Pivot shaft for the wrist of a kit robot's arm; the same piece serves two places.

- All sizes are from the middle of the shaft.
- Lower place: bracket cheeks from 12.5 to 15.5 mm each side, arm beams from 16 to 20, then a 7 mm long collar.
- Upper place: a 4 mm link in the middle, a 10 mm long plastic spacer on each side of it, the same cheeks, then a collar against each.
- The holes in bracket, beams and link are 4.1 mm, plain, in aluminium.
- Each collar is held by one M4 set screw.
- Swing: 72 degrees, slow. Force on the link: 10 N.
- Pupils push it in and pull it out many times.
- 4,000 a year.

The holes ask for a 4 mm shaft. The lower place is the longer one: its collars end 27 mm from the middle, so 56 mm leaves about 1 mm beyond each.

A set screw raises a burr. On a plain round shaft that burr would jam in a 4.1 mm hole when the shaft is pulled out. A flat along the whole length, 3.5 mm across, keeps the burr below the round and lets the collars sit anywhere.

Free-cutting steel bar is bought bright to size, cut and chamfered by 0.3 mm, and the flat is milled. Nickel keeps it from rusting in pupils' hands.

Strength isn't in question. The link's 10 N between cheeks 14 mm away gives 5 × 14 = 70 N mm, or about 14 MPa on the flatted section.

The part in build123d (millimetres):

```python
"""Short shaft, along z from one end at z = 0; its middle is at z = 28."""

from build123d import *

LEAD_IN = 0.3
SHAFT_D = 4
SHAFT_FLAT = 3.5
SHORT_SHAFT = 56
UP = (Align.CENTER, Align.CENTER, Align.MIN)


def flatted(d, across):
    """A round with one flat, toward +x."""
    with BuildSketch() as section:
        Circle(d / 2)
        with Locations((across - d / 2, 0)):
            Rectangle(d, d, align=(Align.MIN, Align.CENTER), mode=Mode.SUBTRACT)
    return section.sketch


def ring(d, bore, length):
    with BuildPart() as part:
        Cylinder(d / 2, length, align=UP)
        if bore:
            Hole(bore / 2)
        chamfer(part.edges().filter_by(GeomType.CIRCLE), LEAD_IN)
    return part.part


length = SHORT_SHAFT

with BuildPart() as part:
    add(ring(SHAFT_D, 0, length))
    extrude(flatted(SHAFT_D + 0.02, SHAFT_FLAT + 0.01), amount=length, mode=Mode.INTERSECT)

result = part.part
```
